The last turning piece of a robot wrist: driven at its rim, it carries the tool, and a ⌀26 torch cable passes through it. Distances run forward from the wrist's bend axis.

- Rear seal: 55 × 65 × 5, at 49 to 54.
- Drive pinion: 14 teeth, module 1, shift +0.3, at 59 to 69.5, axis 47 mm away; ratio 80:14. The gear room is ⌀82.2, from 55 to 71.
- Crossed roller bearing: bore 70, at 71 to 79, held by a ring nut M68 × 1 that ends at 85.
- Front seal: 65 × 78 × 6, from 86; the cap ends at 94.
- Tool face at 100: bore 50, spigot ⌀62 h6 × 5, eight M4 8 deep and one 4 mm pin hole 6 deep on ⌀56, the pin 22.5° from a screw.

Peak torque 30 N m; payload 12 kg. Play at the teeth must stay near 0.01 mm. 3,000 a year.

Gear, bearing seat, seal tracks and tool face share one axis, so I make them one piece. A bolted-on gear would need a joint where there is no room for one.

The diameters step down from the gear toward each end, so bearing, nut and seals go on in order. The ends that enter the seals, at the rear and at 95, have a lead-in at 30° to the axis, 1.5 mm high and 2.6 mm long, with rounded edges: from ⌀55 down to 52, and from ⌀65 down to 62. A free lip is 1 to 2 mm smaller than its shaft, so a chamfer of only 0.3 mm, which starts at ⌀54.4 and 64.4, would catch it. The rear seal sits with its lip toward the gears, where it runs at about 52.5, 1.4 mm ahead of the lead-in. The 80 teeth have a shift of −0.3 to suit the pinion at 47 mm centres. Their tip is ⌀81.4, 0.4 mm clear of the room. At the peak they carry 30 / 0.04 = 750 N. A ⌀75 shoulder in front of them backs the bearing.

The ⌀50 bore runs straight through. It leaves 2.5 mm of wall at the rear seal (1 mm at the tip of the lead-in), and at the tool face only 1 mm each side of the M4 threads. The tool pattern dictates that, so the steel must be strong: 42CrMo4.

It is turned, threaded and hobbed, with stock left on the flanks, then induction hardened at the teeth. Bearing seat, seal tracks and spigot are ground afterwards, and last the teeth, true to the bearing seat within 0.01 mm. Left as hobbed and hardened, they would run out by some 0.03 mm, which alone swings the play by 2 × tan 20° × 0.03 = 0.02 mm; ground, it is 0.007 mm.

The model, in FreeCAD:

```python
"""Hollow flange."""

import math
import FreeCAD as App
import Part
from FreeCAD import Vector

FLANGE_OUT = 100
UP = Vector(0, 0, 1)
LEAD_IN = 0.5
PITCH = {4: 0.7}
HOLLOW = 50  # clear bore of roll shaft and flange
TOOL_SPIGOT, TOOL_CIRCLE, TOOL_PIN_ANGLE = 62, 56, 22.5
SHIFT = 0.3
TWIST_TEETH, TWIST_FACE, TWIST_THINNING = (14, 80), (59.5, 69), 0.005  # module 1
FLANGE_BEARING, FLANGE_BEARING_PRESS, FLANGE_THREAD, FLANGE_NUT_D, FLANGE_NUT_FRONT = 71, 0.004, (68, 1), 75, 85
BEARINGS = {"RAU7008": (70, 86, 8)}
SEALS = {"Flange seal": (65, 78, 6), "Flange rear seal": (55, 65, 5)}


def polar(r, angle):
    return r * math.cos(math.radians(angle)), r * math.sin(math.radians(angle))


def spaced(count, first=0):
    return [first + 360 * k / count for k in range(count)]


def ring(r, angles, z=0):
    return [Vector(*polar(r, a), z) for a in angles]


def outline(corners):
    """A flat face in the XZ plane through corners (r, z, radius)."""
    points = [Vector(x, 0, z) for x, z, r in corners]
    arcs = []
    for k, at in enumerate(points):
        r = corners[k][2]
        if not r:
            arcs.append((at, at, at))
            continue
        back = (points[k - 1] - at).normalize()
        on = (points[(k + 1) % len(points)] - at).normalize()
        half = back.getAngle(on) / 2
        middle = (back + on).normalize()
        arcs.append((at + back * (r / math.tan(half)), at + middle * (r / math.sin(half) - r), at + on * (r / math.tan(half))))
    edges = []
    for (a, m, b), following in zip(arcs, arcs[1:] + arcs[:1]):
        if (a - b).Length > 1e-6:
            edges.append(Part.Arc(a, m, b).toShape())
        if (b - following[0]).Length > 1e-6:
            edges.append(Part.LineSegment(b, following[0]).toShape())
    return Part.Face(Part.Wire(edges))


def spun(corners):
    """Corners (r, z, radius) revolved about z."""
    return outline(corners).revolve(Vector(0, 0, 0), UP, 360)


def hole(at, d, depth, pilot, deep):
    """A hole down from the middle of its mouth, with the drill that goes first."""
    tip = pilot / 2 / math.tan(math.radians(59))
    corners = [(0, 0), (d / 2, 0), (d / 2, -depth), (pilot / 2, -depth), (pilot / 2, -deep), (0, -deep - tip)]
    return spun([(*c, 0) for c in corners]).translated(at)


def tap(at, d, depth):
    return hole(at, d, depth, round(d - PITCH[d] + 0.01, 1), depth + 2 * PITCH[d])


def ream(at, d, depth):
    return hole(at, d, depth, d - 0.2, depth + 1)


def line(start, steps, side, edge):
    """Points (r, z) along the outside (side 1) or the bore (-1), with every outward corner chamfered."""
    points, z0 = [], start
    for k, (d, z1) in enumerate(steps):
        before, after = (min(edge, max(side * (d - steps[j][0]) / 4, 0)) if 0 <= j < len(steps) else edge for j in (k - 1, k + 1))
        points += [(d / 2 - side * before, z0), (d / 2, z0 + before), (d / 2, z1 - after), (d / 2 - side * after, z1)]
        z0 = z1
    return list(dict.fromkeys(points))


def turned(start, outside, inside, edge=LEAD_IN, leads=()):
    """A lathe part about z: outside and inside as steps (diameter, where it ends) from start."""
    # lead-ins for lip seals, each as two corners (r, z, radius) in the order of z; they replace the chamfer there
    bore = [(*p, 0) for p in line(start, inside, -1, edge)]
    corners = [(*p, 0) for p in line(start, outside, 1, edge) if not any(a[1] <= p[1] <= b[1] for a, b in leads)]
    corners = sorted([*corners, *(corner for lead in leads for corner in lead)], key=lambda corner: corner[1])
    return spun(corners + bore[::-1])


def flank(module, teeth, shift, thinning):
    """Points (radius, half the tooth's angle) from the root up an involute flank of 20 degrees."""
    pitch, press = module * teeth / 2, math.radians(20)
    base, root, tip = pitch * math.cos(press), pitch + module * (shift - 1.25), pitch + module * (shift + 1.1)
    involute = lambda a: math.tan(a) - a
    half = (module * (math.pi / 2 + 2 * shift * math.tan(press)) - thinning) / (2 * pitch) + involute(press)
    return [(r, math.degrees(half - involute(math.acos(base / r)))) for r in (root, 0.6 * root + 0.4 * tip, tip)]


def tip_d(module, teeth, shift=0.0):
    return module * (teeth + 2 + 2 * shift)


def tooth_gaps(module, teeth, span, shift, thinning):
    """The gaps of a spur gear that has a tooth on +x."""
    side = flank(module, teeth, shift, thinning)
    near = [Vector(*polar(r, a), span[0]) for r, a in side]
    far = [Vector(*polar(r, 360 / teeth - a), span[0]) for r, a in side]
    top = Vector(*polar(side[-1][0], 180 / teeth), span[0])
    edges = [Part.Arc(*near).toShape(),
             Part.Arc(near[-1], top, far[-1]).toShape(),
             Part.Arc(*far[::-1]).toShape(),
             Part.LineSegment(far[0], near[0]).toShape()]
    gap = Part.Face(Part.Wire(edges)).extrude(UP * (span[1] - span[0]))
    return [gap.rotated(Vector(0, 0, 0), UP, a) for a in spaced(teeth)]


FLANGE_BEARING_FRONT = FLANGE_BEARING + BEARINGS["RAU7008"][2]
TOOL_SCREWS = ring(TOOL_CIRCLE / 2, spaced(8), FLANGE_OUT)
TOOL_PIN = ring(TOOL_CIRCLE / 2, [TOOL_PIN_ANGLE], FLANGE_OUT)[0]

SEAL_LEAD_IN, SEAL_LEAD_EDGE = (1.5, 2.6), 0.5  # at 30 degrees to the axis: high, long; radius of its edges
FLANGE_LEADS = (
    ((SEALS["Flange rear seal"][0] / 2 - SEAL_LEAD_IN[0], 48.5, SEAL_LEAD_EDGE), (SEALS["Flange rear seal"][0] / 2, 48.5 + SEAL_LEAD_IN[1], SEAL_LEAD_EDGE)),
    ((SEALS["Flange seal"][0] / 2, 95 - SEAL_LEAD_IN[1], SEAL_LEAD_EDGE), ((TOOL_SPIGOT - 0.01) / 2, 95, 0)))  # runs out at the foot of the spigot
module = 1
teeth = TWIST_TEETH[1]
span = TWIST_FACE
shift = -SHIFT
thinning = TWIST_THINNING

HOLLOW_FLANGE = turned(48.5, [(SEALS["Flange rear seal"][0], 58), (60, span[0]), (tip_d(module, teeth, shift), span[1]), (FLANGE_NUT_D, FLANGE_BEARING),
                              (BEARINGS["RAU7008"][0] + FLANGE_BEARING_PRESS, FLANGE_BEARING_FRONT - 0.3), (FLANGE_THREAD[0], FLANGE_NUT_FRONT),
                              (SEALS["Flange seal"][0], 95), (TOOL_SPIGOT - 0.01, FLANGE_OUT)],
                       [(HOLLOW, FLANGE_OUT)], 0.3, FLANGE_LEADS)
HOLLOW_FLANGE = HOLLOW_FLANGE.rotated(Vector(0, 0, 0), UP, 180 / teeth)  # seam in a tooth gap
FLANGE_CUTS = [*(tap(p, 4, 8) for p in TOOL_SCREWS), ream(TOOL_PIN, 4, 6)]

result = HOLLOW_FLANGE.cut(FLANGE_CUTS).cut(tooth_gaps(module, teeth, span, shift, thinning))
Part.show(result)
```
